Two parallel plates, each 2 mm thick, hold the front and rear bearings of a camera mount's roll axis. The plates must stay parallel and exactly 37 mm apart: closer or wider, and the bearings are loaded endways.

Two equal parts do this, at 12 mm either side of the roll axis and 50 mm above it.
- Each plate has a 3.2 mm hole at these points.
- The plates' top edge is 6 mm above the holes.
- Each plate must come off separately, for access to the bearings.
- The assembly shakes with the aircraft's motors and is used dry.

The pair weighs on a flying machine, so grams count. Needed: 400 a year.

Length is the size that matters, so the spacer is turned and both ends are faced square at 37 mm. Each end has its own M3 thread, which lets one plate come off while the other stays put. The motors' shaking would work plain screws loose, so they are set with medium threadlocker. Grip the spacer in soft-jawed pliers while undoing one end, or it may turn and loosen the other.

The threads are 10 mm deep. An M3 x 8 screw through a 2 mm plate uses 6 mm of that and cannot bottom. The tap holes stop short of each other and leave about 12 mm of solid bar in the middle.

A diameter of 5 mm leaves 1 mm of wall round the thread. The plates would allow 12 mm, but that only adds weight. 6061-T6 is light and takes a clean M3 thread. The outer edges are broken by 0.3 mm so that they do not cut into the plates.

The model, in CadQuery:

```python
"""Hanger spacer, between the two plates. It is drawn on its own axis, z, which lies parallel to the roll axis; one end face is at z = 0."""

import cadquery as cq

SPACER_D = 5
SPACER_THREAD = 10
HANGER_GAP = 37


def rod(d, length, edge=0.3):
    """A plain diameter with both edges broken."""
    return cq.Workplane("XY").circle(d / 2).extrude(length).faces("<Z or >Z").edges().chamfer(edge)


def blind_thread(d, pitch, depth, drilled):
    """A blind tapped hole from its mouth at z = 0, with the tap drill's point."""
    core = (d - pitch) / 2
    return (
        cq.Workplane("XZ")
        .polyline([(0, 0), (d / 2, 0), (d / 2, depth), (core, depth), (core, drilled), (0, drilled + 0.6 * core)])
        .close()
        .revolve(360, (0, 0, 0), (0, 1, 0))
    )


def spacer(d, length, thread=3, pitch=0.5):
    hole = blind_thread(thread, pitch, SPACER_THREAD, SPACER_THREAD + 3 * pitch)
    return rod(d, length).cut(hole).cut(hole.mirror("XY", (0, 0, length / 2)))


result = spacer(SPACER_D, HANGER_GAP)
```
